Please design the piece that closes the right front corner of a dispensing machine's base and ties the front profile to the side. Measure x inward from the outer flank, y back from the nose, z up from the bench.

The hollow front profile ends at x 7, with M5 screw ports at (y, z) 8.5/93, 55/124 and 37/30. Its outline runs 15/20, 15/66, 0/85, 0/105, 52/135, 66/135, with corners rounded 6, 4, 8 and 4. The side starts at y 66, flush with the flank, with a 7 mm wall. M5 countersunk screws come through it at 76/63 and 91/82. Inside, its ribs fill z 38 to 52 and 93 to 107.

When the machine is lifted by its front, 160 N acts here, 30 mm ahead of the seam. Hands touch this corner. We need 300 a year.

The cheek has to continue two surfaces and join them from inside, so it is a 7 mm plate in the profile's own outline with a 7 mm tongue behind it. It is milled from 6061-T6 plate in two set-ups, then tumbled to take the edges off where hands touch, and anodised.

Three countersunk M5 holes meet the profile's ports. Their heads sink 2.9 mm, so the flank stays smooth. The tongue starts 16 mm ahead of the seam, inside the hollow profile, and reaches 34 mm behind it, against the inside of the side's wall. It spans z 55 to 90, which leaves 3 mm to each rib. The side's two screws find M5 threads through its full 7 mm.

At the seam the tongue can carry the load alone: 160 N x 30 mm = 4.8 N m over 7 x 35² / 6 = 1,430 mm³ gives 3.4 MPa.

CAD program (CadQuery, mm):

```python
"""Right front cheek. x = 0 is the outer flank and inward is -x, so the brief's x 7 is -7 here; y and z are the brief's."""

import math
import cadquery as cq

CLEARANCE = {3: 3.4, 4: 4.5, 5: 5.5, 6: 6.6, 8: 9}
foot_height = 20
deck_top = 135
deck_front = 66
side_wall = 7
slope, slope_back = 30, 52
nose_top, nose_bottom, nose_radius = deck_top - slope_back * math.tan(math.radians(slope)), 85, 8
apron_y, apron_top = 15, 66
front_ports = [(8.5, 93), (55, 124), (37, 30)]
tongue_z, tongue_reach, tongue_root = (55, 90), 34, 16
front_tongue_screws = [(deck_front + 10, 63), (deck_front + 25, 82)]
screw = 5
head = 2.24 * screw  # ISO 10642

# (y, z, radius)
nose_corners = [
    (apron_y, foot_height, 0),
    (apron_y, apron_top, 6),
    (0, nose_bottom, 4),
    (0, nose_top, nose_radius),
    (slope_back, deck_top, 4),
    (deck_front, deck_top, 0),
    (deck_front, foot_height, 0),
]


def make_right_front_cheek():
    """A corner cheek: it closes a profile's end, and its tongue lies inside the side."""
    outer = cq.Workplane("YZ")
    inner = cq.Workplane("YZ", origin=(-side_wall, 0, 0))

    plate = outer.polyline([(y, z) for y, z, _ in nose_corners]).close().extrude(-side_wall)
    for y, z, radius in nose_corners:
        if radius:
            corner = cq.selectors.NearestToPointSelector((-side_wall / 2, y, z))
            plate = plate.edges("|X").edges(corner).fillet(radius)

    tongue = (
        inner.center(deck_front + (tongue_reach - tongue_root) / 2, sum(tongue_z) / 2)
        .rect(tongue_root + tongue_reach, tongue_z[1] - tongue_z[0])
        .extrude(-side_wall)
        .edges("|X")
        .fillet(3)
    )

    return (
        plate.union(tongue)
        .copyWorkplane(outer)
        .pushPoints(front_ports)
        .cskHole(CLEARANCE[screw], head, 90, depth=side_wall)
        .copyWorkplane(inner)
        .pushPoints(front_tongue_screws)
        .hole(screw, depth=side_wall)
    )


result = make_right_front_cheek()
```
